The hub is the turning axle of a robot's hip. It carries the whole limb, and the limb's wires run through it.

Datum: roll axis z, with z = 0 on the face of the drive horn behind.
- Bearings with 20 mm bores at z = 0.1 to 4.1 and 9.6 to 13.6. Only inner rings, up to 23 mm diameter, may be touched.
- Horn: a splined bore, 5.19 mm across its crests, for centring. The servo's shaft ends in it at z = −1.8. Its M2 screws sit on a 16 mm circle at ±35° from the x axis, on both sides.
- Hip mount in front: a 12 mm wide stem along y, its back at z = 16.6, with M2 screws at y = ±8.3.
- The body wall has a 25 mm hole from z = 14.6 to 15.6.
- Wires enter sideways between the bearings, from any direction within 90° of +x, and leave forward. A 12.4 × 4.5 mm plug must pass beside two wires. A nylon guide of 10.1 × 12.6 mm then goes in from the front, at z = 4.3 to 16.5, and takes the wires round the bend.
- Loads: 4.5 N m tilting, 3.7 N m torque.
- 12 a year.

The wires have to enter between the bearings, so most of the axle is missing just where it bends. I turn it from 6061-T6 in one chucking, which keeps pilot and journal true, then mill the openings.

Between the bearings only a bridge remains: the part of a 19.6 mm circle behind x = −4.5. It stays behind the wires through the whole ±90°. At its front end it takes about 0.8 × 4.5 = 3.6 N m. With a section modulus near 40 mm³ that is about 90 MPa in bending. Twist is worse. When the limb tilts toward y, the bearings' force of 4.5 N m / 9.5 mm = 470 N passes about 7 mm from the bridge's middle and adds 3.3 N m to the 3.7 N m of torque. With a torsion constant near 400 mm⁴ these 7 N m make about 85 MPa of shear, and the force itself about 10 MPa more. That counts as √3 × 95 = 165 MPa in tension, still below the alloy's yield of about 275 MPa. Its edges are rounded to 1 mm for the wires.

A 10.5 × 13 mm passage runs forward from there. The journal is 19.98 mm, which leaves room for retaining compound. A 22 mm flange holds the front bearing by its inner ring. The stem keys into a slot 1 mm deep, so its two screws don't carry the torque.

The model, in CadQuery:

```python
"""Roll hub."""

import math
import cadquery as cq

M2 = 2
LEAD_IN = 0.3
SERVO_FACE = 13.5  # middle plane to each lug face
SERVO_CROWN = 15.5
DISC_T = 2
DISC_PCD = 16
ROLL_BEARING = (20, 27, 4)
ROLL_GAP = 5.5
END_PLAY = 0.1  # the hub between its flange and the horn
HORN_SHOULDER = 0.3
HORN_GAP = 0.5
HORN_SCREW_ANGLE = 35
HUB_Z = SERVO_CROWN - SERVO_FACE + HORN_GAP + DISC_T + HORN_SHOULDER
REAR_BEARING_Z = HUB_Z + END_PLAY
WINDOW_Z = REAR_BEARING_Z + ROLL_BEARING[2] + ROLL_GAP / 2
FRONT_BEARING_Z = WINDOW_Z + ROLL_GAP / 2 + ROLL_BEARING[2]
HUB_JOURNAL_L = FRONT_BEARING_Z - HUB_Z
HUB_WINDOW_Z = WINDOW_Z - HUB_Z
HUB_FLANGE_D, HUB_FLANGE_T, HUB_KEY_DEPTH, HUB_KEY_PLAY = 22, 4, 1, 0.05
HUB_L = HUB_JOURNAL_L + HUB_FLANGE_T
HUB_PLAY, HUB_PILOT_D, HUB_PILOT_L, HUB_TAP = 0.02, 5.15, 1.5, 5  # it slides into its bearings with retaining compound
HUB_BRIDGE_X, HUB_BRIDGE_R, HUB_PASSAGE, EDGE_ROUND = -4.5, 9.8, (10.5, 13, 1.5), 1
STEM_W = 12
MOUNT_SCREW_Z = 8.3


def polar(r, angle):
    return r * math.cos(math.radians(angle)), r * math.sin(math.radians(angle))


HORN_SCREWS = [polar(DISC_PCD / 2, turn + side * HORN_SCREW_ANGLE) for turn in (0, 180) for side in (-1, 1)]

pilot, journal, flange = HUB_PILOT_D / 2, (ROLL_BEARING[0] - HUB_PLAY) / 2, HUB_FLANGE_D / 2
floor, window = HUB_L - HUB_KEY_DEPTH, HUB_WINDOW_Z - ROLL_GAP / 2

bridge_y = math.sqrt(HUB_BRIDGE_R**2 - HUB_BRIDGE_X**2)
bridge = (
    cq.Workplane("XY", origin=(0, 0, window))
    .moveTo(HUB_BRIDGE_X, -bridge_y)
    .threePointArc((-HUB_BRIDGE_R, 0), (HUB_BRIDGE_X, bridge_y))
    .close()
    .extrude(ROLL_GAP)
    .edges("|Z")
    .fillet(EDGE_ROUND)
)

# the pilot centres the horn on the crests of its spline, and through it the servo
hub = (
    cq.Workplane("XZ")
    .polyline([(0, -HUB_PILOT_L), (pilot - LEAD_IN, -HUB_PILOT_L), (pilot, LEAD_IN - HUB_PILOT_L), (pilot, 0), (journal - LEAD_IN, 0), (journal, LEAD_IN),
               (journal, HUB_JOURNAL_L), (flange, HUB_JOURNAL_L), (flange, HUB_L), (0, HUB_L)])
    .close()
    .revolve(360, (0, 0), (0, 1))
)

# the mount's stem keys into this slot
half = (STEM_W + HUB_KEY_PLAY) / 2
side = [(half, floor), (half, HUB_L - LEAD_IN), (half + LEAD_IN, HUB_L)]
slot = cq.Workplane("XZ").polyline(side + [(-x, z) for x, z in side[::-1]]).close().extrude(flange, both=True)
hub = hub.cut(slot)

# only a bridge stands between the bearings; it stays behind the leads, which turn with it
gap = cq.Workplane("XY", origin=(0, 0, window)).circle(flange).extrude(ROLL_GAP).cut(bridge)
hub = hub.cut(gap)

passage_x, passage_y, passage_r = HUB_PASSAGE
passage = (
    cq.Workplane("XY", origin=(HUB_BRIDGE_X + passage_x / 2, 0, window))
    .rect(passage_x, passage_y)
    .extrude(HUB_L)
    .edges("|Z")
    .fillet(passage_r)
)
hub = hub.cut(passage)

horn_holes = cq.Workplane("XY").pushPoints(HORN_SCREWS).circle(M2 / 2).extrude(HUB_TAP)
mount_holes = (
    cq.Workplane("XY", origin=(0, 0, floor))
    .pushPoints([(0, side * MOUNT_SCREW_Z) for side in (1, -1)])
    .circle(M2 / 2)
    .extrude(-(floor - window - ROLL_GAP))
)
hub = hub.cut(horn_holes).cut(mount_holes)

result = hub
```
